A conical hopper feeds dumpling filling down into a dosing unit. This part is the hopper's base. It seals on the unit, and lifts off with the hopper for daily washing. Datum: the hopper's axis and the top face of the seat below.

- Above: the hopper's foot ring, 86 mm inside, 2 mm thick, in stainless 304. It is flat out to 98 mm across, and from there bends up into the cone.
- Below: a flat seat with an O-ring in a groove whose outside diameter is 102 mm.
- An 80 mm feed screw passes through and must lift out.
- Two M10 studs rise from the seat, 112 mm either side of the axis; hand knobs clamp down on them.
- A proximity switch looks up from 4 mm below the seat's face, centred 150 mm from the axis on one stud's side. It must see metal when the hopper is on.
- Load: 300 N of filling, plus the clamping.
- 40 needed yearly.

The knobs pull 112 mm out, while the seal lies within 51 mm of the axis. The flange must therefore stay flat between them, and it is 10 mm thick, cut from 12 mm plate. Stainless 304 matches the hopper, so the foot ring can be welded on, and it stands daily washing.

The middle is 116 mm wide. That leaves nearly 9 mm beside the foot ring's flat for the weld and covers the O-ring's groove by 7 mm. The 86 mm bore continues the hopper's throat and gives the feed screw 3 mm all round. A weld on the outside alone would leave a seam in the throat, where filling lodges and washing doesn't reach. The foot ring must therefore be welded all round inside the bore too, and weld and bore ground smooth and flush.

Beyond the middle only two ears, 36 mm wide, run out to the studs, which saves weight to lift. Their 11 mm holes drop easily over M10. One ear ends at 130 mm. The other runs on to 162 mm and covers the switch, so no separate target is needed. Laser cutting makes the whole shape in one step. Welding then pulls the plate a little, so the underside is skimmed flat afterwards, down to the 10 mm and to Ra 1.6, for the O-ring.

CAD program (FreeCAD, mm):

```python
"""Hopper flange.

The origin is the machine's, on the floor: the hopper's axis stands at x = -315, y = 0, and the seat's top face lies at z = 1046. The studs stand apart along y.
"""

import FreeCAD as App
import Part
from FreeCAD import Vector

UP = Vector(0, 0, 1)
SIDES = (1, -1)
CLEARANCE = {3: 3.4, 4: 4.5, 5: 5.5, 6: 6.6, 8: 9, 10: 11, 12: 13.5, 16: 17.5}  # ISO 273, medium


def prism(start, end, outline, radius):
    """An upright prism on a polygon, with its corners rounded."""
    points = [Vector(x, y, start) for x, y in outline]
    face = Part.Face(Part.makePolygon(points + points[:1]))
    solid = face.extrude(UP * (end - start))
    upright = [e for e in solid.Edges if e.BoundBox.ZLength > (end - start) / 2]
    return solid.makeFillet(radius, upright)


def rounds(start, end, d, *centres):
    return [Part.makeCylinder(d / 2, end - start, Vector(x, y, start), UP) for x, y in centres]


STAND_IN = 104
STAND_T = 16
HOPPER_X = -315
STAND_MID = STAND_IN + STAND_T / 2
SEAT_TOP = 1046
HOPPER_LOW = 1056
THROAT_D = 86
GUARD_TOP = 1014
LID_T = 6
HOPPER_SWITCH = Vector(HOPPER_X, 150, GUARD_TOP + LID_T)  # its head is turned up, to the hopper's flange

reaches = {-1: 130, 1: HOPPER_SWITCH.y + 12}
outline = [
    (HOPPER_X + 18, -reaches[-1]),
    (HOPPER_X + 18, -78),
    (HOPPER_X + 58, -78),
    (HOPPER_X + 58, 78),
    (HOPPER_X + 18, 78),
    (HOPPER_X + 18, reaches[1]),
    (HOPPER_X - 18, reaches[1]),
    (HOPPER_X - 18, 78),
    (HOPPER_X - 58, 78),
    (HOPPER_X - 58, -78),
    (HOPPER_X - 18, -78),
    (HOPPER_X - 18, -reaches[-1]),
]
flange = prism(SEAT_TOP, HOPPER_LOW, outline, 6)
holes = rounds(SEAT_TOP, HOPPER_LOW, CLEARANCE[10], *[(HOPPER_X, side * STAND_MID) for side in SIDES])
holes += rounds(SEAT_TOP, HOPPER_LOW, THROAT_D, (HOPPER_X, 0))
flange = flange.cut(holes)

result = flange
Part.show(result)
```
